Controls on the front deck of a small tug need a removable top, light enough for one hand. With x forward and y from the centreline, four posts stand at x = 235 and 495, y = ±205. They end 70 mm above the deck in M5 threads, and the tallest screw ends among the controls reach 65 mm. A low wall surrounds the controls at y = ±235 and x = 530, open at the rear and 60 mm high. The tug's body below is 540 mm wide, ends at x = 565 and has corners of 25 mm radius. Another lid begins behind x = 200. Dust and drips must fall outside the wall, and nothing may stick out past the body. Build rate is 40 a year.

I lay a flat sheet straight on the posts. That leaves 10 mm over the wall and 5 mm over the screw ends, so it needs no pressed shape.

To keep dust and drips out, the lid must overhang the wall. I carry it to the body's own outline, 35 mm past the wall at the nose and both sides, with the same 25 mm corners. There is then room for a rim to hang from its edge, outside the wall and below its top. The rear edge stops at x = 200.5, which leaves half the gap to the next lid. That gap is 1 mm wide, and if it stayed open, drips that run into it would fall inside the wall. So a rubber strip, 20 mm wide, 2 mm thick and 540 mm long, is glued on top along the rear edge after coating, over 12 mm of its width. The other 8 mm reach past the edge, and so cover the gap and 7 mm of the next lid. They stay free of glue, or the lid would stick to its neighbour and no longer lift off. This lid goes on after its neighbour, so that the strip lies on top of both.

In 1.52 mm DC01 it weighs about 2.3 kg without the rim and the strip, which adds some 30 g: an easy lift for one hand. Four 5.5 mm holes take the M5 screws from above. The blank is laser cut, and powder coated once the rim is welded on.

CAD program (CadQuery, mm):

```python
"""Front lid. x and y are the tug's; z = 0 is the lid's underside, 70 mm above the deck."""

import cadquery as cq

T16 = 1.52
CLEAR = {3: 3.4, 4: 4.5, 5: 5.5, 6: 6.6, 8: 9, 10: 11, 12: 13.5}
TUG_X, TUG_HALF, TUG_R = (-300, 565), 270, 25
SEAM = 1  # gap between the lids; a rubber strip, glued on top of this one after coating, covers it
LID_SEAM_X = 200
LID_POST_X, LID_POST_Y = {"rear": (-110, 165), "front": (235, 495)}, 205
SIDES = (-1, 1)


def both_sides(x, y):
    return [(x, side * y) for side in SIDES]


name = "front"
lid_start = LID_SEAM_X + SEAM / 2

result = (
    cq.Workplane("XY", origin=(lid_start, 0, 0))
    .box(TUG_X[1] - lid_start, 2 * TUG_HALF, T16, centered=(False, True, False))
    .edges("|Z and >X")
    .fillet(TUG_R)
    .faces(">Z")
    .workplane(origin=(0, 0, 0))
    .pushPoints([at for x in LID_POST_X[name] for at in both_sides(x, LID_POST_Y)])
    .hole(CLEAR[5])
)
```
